- Hangs under a swimming robot and holds its trim weights; water may fill it.
- Datum: the weights' axis; x aft, z up to the hull, in mm.
- Weights: up to eleven discs, 25 in diameter and 4 thick, on an M4 rod 100 long between two lock nuts 5 high. The stack must shift at least 30 along x.
- They go in from astern. A cap follows: spigot 25.4 in diameter, 9 long, with M2 inserts in its sides at x 77.5.
- The hull's belly lies about 23.5 above the axis. It has M3 inserts at x 11 and 48, with faces at z 25.5, in recesses 2 deep: the front one round, 12.4; the rear one 1 longer.
- Two cable ties, 3.6 wide, go round the hull at x 0 and 63.
- Wall knock: 250 N forwards.
- Five a year.

Tube, cradle and hull-shaped seat in one piece need no joints, so I print the pod in PA12 powder, mouth up, and seal it with epoxy. The bore is 25.6 mm in a 32 mm tube and 98 mm deep, which gives the full stack 35 mm of travel. In front, a solid neck backs the end wall, which the rod strikes in a knock.

The knock shouldn't shear the screws. A 12 mm pilot round each one sits in the hull's recess. The front pilot takes the force: 250 N on 12 by 2 mm is about 10 MPa. The rear one, in the longer recess, only keeps the pod in line.

The M3 x 16 screws are driven through holes in the tube's floor before the weights go in. A low window separates the tube from the sole that lies on the hull. The front tie passes through it and the rear one under the sole's aft end; both pull the sole up as a second hold. Small holes let water in and air out.

CAD program (build123d, mm):

```python
"""Trim pod."""

import math
from bisect import bisect
from build123d import *

LENGTH = 420
SKIN = [(0, 0, 0), (1, 5, 4), (4, 10, 8), (12, 16.5, 13), (30, 24.5, 19), (70, 37, 27), (120, 51.5, 32.5),
        (180, 70, 37), (205, 80, 38), (235, 86.5, 39), (265, 87, 39), (290, 87, 37.7), (305, 87, 35),
        (322, 87, 29), (335, 87, 21.5), (347, 87, 15.3), (363, 87, 10), (395, 87, 4.7), (LENGTH, 87, 1.6)]
SIDE = 70                 # half the width over the flat sides
FIT = 0.3                 # a side, between a printed face and what it holds
PUSH_FIT = 0.2            # where a screw, a nut or glue then holds the two
LEAD_IN = 0.5
M2_CLEAR, M2_HEAD_ROOM, M3_CLEAR, M3_HEAD_ROOM = 2.4, 4.4, 3.6, 6.4
NOSE_END = 70
HULL_END = 285
TIE_W = 3.6
TIE_T = 1.2
SNUG = 0.03
FRONT_TIE_X = 166
MIDDLE_TIE_X = 229
TIE_SAG = 2
TRIM_AT, TRIM_TILT = (165, 0, -59.5), 2.8
TRIM_D, TRIM_X, TRIM_NECK_D, TRIM_NECK = 32, (-19, 85), 16, (-44, -25)
DECK_X, DECK_W, DECK_TOP, SOLE_Z, SOLE_END = (-11, 60.5), 29.6, 17, 21.2, 67
TRIM_POST, WINDOW_R = (5, 4.5), 1.5
EYES, EYE_Z, EYE_D, EYE_DEPTH = (-2, 54.5), 13, 5, 3    # vents in the deck's sides
TRIM_COLUMNS, TRIM_COLUMN_D, TRIM_PILOT_D, TRIM_PILOT_TOP, TRIM_SCREW_SEAT = (11, 48), 9, 12, 25.5, 14.6
WEIGHT_D = 25
ROD_D = 4
ROD_X = -21
TRIM_BORE_X = -16
TRIM_HOLES, TRIM_HOLE_D = (-13, 70), 2.5
CAP_T = 3
CAP_SCREW_X = 77.5
CAP_SCREW_SEAT = 14.2
ON = (Align.CENTER, Align.CENTER, Align.MIN)
UNDER = (Align.CENTER, Align.CENTER, Align.MAX)
AFT = (1, 0, 0)
FORE = (-1, 0, 0)
UP = (0, 0, 1)
DOWN = (0, 0, -1)


def facing(way, x, y, z):
    """A place whose z points along way."""
    return Plane((x, y, z), x_dir=UP if way in (AFT, FORE) else AFT, z_dir=way).location


def skin(x):
    """Half width and half height at x, on curves through SKIN that never overshoot it."""
    k = min(max(bisect([row[0] for row in SKIN], x) - 1, 0), len(SKIN) - 2)
    step = SKIN[k + 1][0] - SKIN[k][0]
    t, sizes = (x - SKIN[k][0]) / step, []
    for i in (1, 2):
        rates = [(b[i] - a[i]) / (b[0] - a[0]) for a, b in zip(SKIN, SKIN[1:])]
        slopes = [rates[0], *(2 * p * q / (p + q) if p * q > 0 else 0 for p, q in zip(rates, rates[1:])), rates[-1]]
        sizes.append((1 + 2 * t) * (1 - t) ** 2 * SKIN[k][i] + t * (1 - t) ** 2 * step * slopes[k]
                     + t * t * (3 - 2 * t) * SKIN[k + 1][i] + t * t * (t - 1) * step * slopes[k + 1])
    return sizes


def skin_z(x, y, grow=0):
    wide, high = skin(x)
    return (high + grow) * math.sqrt(1 - (y / (wide + grow)) ** 2)


def spread(start, end, count):
    return [start + (end - start) * k / (count - 1) for k in range(count)]


def envelope(stations, wall=0):
    """The skin between the first and the last station, or the room that a wall leaves inside it."""
    with BuildPart() as body:
        for x in stations:
            with BuildSketch(Plane.YZ.offset(x)):
                Ellipse(*(size - wall * math.hypot(1, after - size) for size, after in zip(skin(x), skin(x + 1))))
        loft()
    return body.part


def hull_skin():
    return envelope(spread(NOSE_END, HULL_END, 22))


def block(xs, ys, zs, mode=Mode.ADD):
    with Locations((min(xs), min(ys), min(zs))):
        Box(*(max(v) - min(v) for v in (xs, ys, zs)), align=Align.MIN, mode=mode)


def holes(places, d, depth, lead_in=0):
    """Flat-bottomed holes that go into the face at each place."""
    with Locations(*places):
        Cylinder(d / 2, depth, align=UNDER, mode=Mode.SUBTRACT)
        if lead_in:
            Cone(d / 2, d / 2 + lead_in, lead_in, align=UNDER, mode=Mode.SUBTRACT)


TRIM_POD = Pos(TRIM_AT) * Rot(0, TRIM_TILT, 0)


def girth_z(x, y, grow, lift):
    """Height of a tie that stands off the skin by lift on the centre line and touches it at the sides."""
    reach = min(SIDE + grow, 0.9 * (skin(x)[0] + grow))
    return skin_z(x, y, grow) + lift * (1 - (y / reach) ** 2)


def girth(x, grow, above=0, below=0):
    """The face inside a line round the hull at x."""
    wide = skin(x)[0] + grow
    reach = min(SIDE + grow, 0.9 * wide)
    ys = [wide * math.sin(t) for t in spread(-math.asin(reach / wide), math.asin(reach / wide), 13)]
    corner = skin_z(x, reach, grow)
    flank = [(reach, z) if wide > SIDE + grow else (wide * math.sqrt(1 - (z / (skin(x)[1] + grow)) ** 2), z) for z in spread(corner, -corner, 7)]
    with BuildSketch(Plane.YZ.offset(x)) as face:
        with BuildLine():
            Spline([(y, girth_z(x, y, grow, above)) for y in ys])
            Spline([(y, -girth_z(x, y, grow, below)) for y in ys])
            Spline(flank)
            Spline([(-y, z) for y, z in flank])
        make_face()
    return face.sketch


def wrap(stations, thickness, above=0, below=0):
    with BuildPart() as band:
        loft([girth(x, SNUG + thickness, above, below) for x in stations])
        loft([girth(x, SNUG, above, below) for x in (stations[0] - 0.1, *stations[1:-1], stations[-1] + 0.1)], mode=Mode.SUBTRACT)
    return band.part


TRIM_SCREWS = [facing(DOWN, x, 0, TRIM_SCREW_SEAT) for x in TRIM_COLUMNS]
CAP_X = TRIM_X[1] - CAP_T
CAP_SCREWS = [facing((0, s, 0), CAP_SCREW_X, s * CAP_SCREW_SEAT, 0) for s in (-1, 1)]

window_z, window_h = (DECK_TOP + SOLE_Z) / 2, SOLE_Z - DECK_TOP
with BuildPart() as cradle:
    block(DECK_X, (-DECK_W / 2, DECK_W / 2), (0, TRIM_PILOT_TOP))
    block((DECK_X[1], SOLE_END), (-DECK_W / 2, DECK_W / 2), (SOLE_Z, TRIM_PILOT_TOP))
    with BuildSketch(Plane.XZ), Locations((sum(DECK_X) / 2, window_z)):
        RectangleRounded(DECK_X[1] - DECK_X[0] - 2 * TRIM_POST[0], window_h, WINDOW_R)
    extrude(amount=DECK_W, both=True, mode=Mode.SUBTRACT)
    with BuildSketch(Plane.YZ), Locations((0, window_z)):
        RectangleRounded(DECK_W - 2 * TRIM_POST[1], window_h, WINDOW_R)
    extrude(amount=SOLE_END, both=True, mode=Mode.SUBTRACT)
    channels = [wrap((x - TIE_W / 2 - FIT, x + TIE_W / 2 + FIT), 2 * TIE_T, below=TIE_SAG) for x in (FRONT_TIE_X, MIDDLE_TIE_X)]
    with Locations(TRIM_POD.inverse()):
        add([hull_skin(), *channels], mode=Mode.SUBTRACT)
with BuildPart() as pod:
    with BuildSketch() as profile:
        Polygon((TRIM_NECK[0], 0), (CAP_X, 0), (CAP_X, TRIM_D / 2), (TRIM_X[0], TRIM_D / 2), *[(x, TRIM_NECK_D / 2) for x in TRIM_NECK[::-1]], align=None)
        fillet(profile.vertices().filter_by(lambda corner: corner.X < 0 < corner.Y), 3)
    revolve(axis=Axis.X)
    add(cradle.part)
    with Locations(*[(x, 0, TRIM_PILOT_TOP) for x in TRIM_COLUMNS]):
        Cylinder(TRIM_PILOT_D / 2, TRIM_PILOT_TOP - SOLE_Z, align=UNDER)
        Cylinder(TRIM_COLUMN_D / 2, TRIM_PILOT_TOP - DECK_TOP, align=UNDER)
    chamfer(pod.faces().group_by(Axis.Z)[-1].edges(), 0.3)
    fillet(pod.edges().filter_by(GeomType.CIRCLE).filter_by(lambda edge: math.isclose(edge.radius, TRIM_COLUMN_D / 2)), 1)
    # the screws and their key go in through the floor, before the weights
    holes([(x, 0, TRIM_PILOT_TOP) for x in TRIM_COLUMNS], M3_CLEAR, TRIM_PILOT_TOP)
    with Locations(*TRIM_SCREWS):
        Cylinder(M3_HEAD_ROOM / 2, TRIM_D, align=ON, mode=Mode.SUBTRACT)
    eyes = [facing((0, s, 0), x, s * DECK_W / 2, EYE_Z) for x in EYES for s in (-1, 1)]
    holes(eyes, EYE_D, EYE_DEPTH)
    holes(eyes[::2], TRIM_HOLE_D, DECK_W)
    holes([facing(AFT, CAP_X, 0, 0)], WEIGHT_D + 2 * FIT, CAP_X - TRIM_BORE_X, LEAD_IN)
    holes([facing(AFT, TRIM_BORE_X, 0, 0)], ROD_D + 2 * PUSH_FIT, TRIM_BORE_X - ROD_X, 1)
    holes([facing(way, x, 0, 0) for x in TRIM_HOLES for way in (UP, DOWN)], TRIM_HOLE_D, TRIM_D)
    holes(CAP_SCREWS, M2_CLEAR, CAP_SCREW_SEAT)
    with Locations(*CAP_SCREWS):
        Cylinder(M2_HEAD_ROOM / 2, TRIM_D / 2 - CAP_SCREW_SEAT, align=ON, mode=Mode.SUBTRACT)

result = pod.part
```
